This piece closes the lower end of a small upright vessel for liquids that burn in air. Heights are from the flat floor of the heated well that the vessel stands in.
- Vessel wall: 304L tube, 38.1 mm outside, 34.8 mm bore, its square lower end at 3 mm.
- Well: 40 mm bore. The vessel is lowered in by hand.
- A gas tube ends at 4.6 mm. The floor inside must lie 2 to 4 mm below it, so that gas gets out and little liquid is left.
- Pressure: vacuum to 2 bar gauge.
- The joint must be gas-tight for years and leave no crevice on the liquid side. The inside is rinsed and dried between charges.
- 200 a year.

A flat disc set into the tube would leave a ring-shaped crevice at the liquid's lowest point. I make a shallow dish instead. Its rim rises to 3 mm and is 1.65 mm thick, the same as the tube wall, so the two butt flush and one weld melts right through. The seam then lies 1.4 mm above the floor, away from the corner.

The floor is 1.6 mm thick, which puts it 3 mm under the gas tube. At 2 bar, taken as simply supported, it sees 1.24 x 0.2 x (17.4/1.6)² = 29 MPa, far below the yield of 304L. That grade matches the tube and stays corrosion-resistant beside the weld.

A 1 mm radius inside rinses clean. The 2.5 mm radius outside leads the vessel into the well and keeps the corner about as thick as the wall. It is turned from bar; 200 a year would not repay a press tool.

The part in CadQuery (millimetres):

```python
"""Cup bottom."""

import cadquery as cq

CUP_D = 38.1
CUP_WALL = 1.65  # stock 1.5 in tube
CUP_BORE = CUP_D - 2 * CUP_WALL
BOTTOM_H, BOTTOM_R = 3, 2.5
BOTTOM_T, BOTTOM_FILLET = 1.6, 1  # dished, so that its rim butts flush on the tube

dish = (
    cq.Workplane("XY", origin=(0, 0, BOTTOM_T))
    .circle(CUP_BORE / 2)
    .extrude(BOTTOM_H - BOTTOM_T)
    .faces("<Z")
    .edges()
    .fillet(BOTTOM_FILLET)
)

bottom = (
    cq.Workplane("XY")
    .circle(CUP_D / 2)
    .extrude(BOTTOM_H)
    .faces("<Z")
    .edges()
    .fillet(BOTTOM_R)
    .cut(dish)
)

result = bottom
```
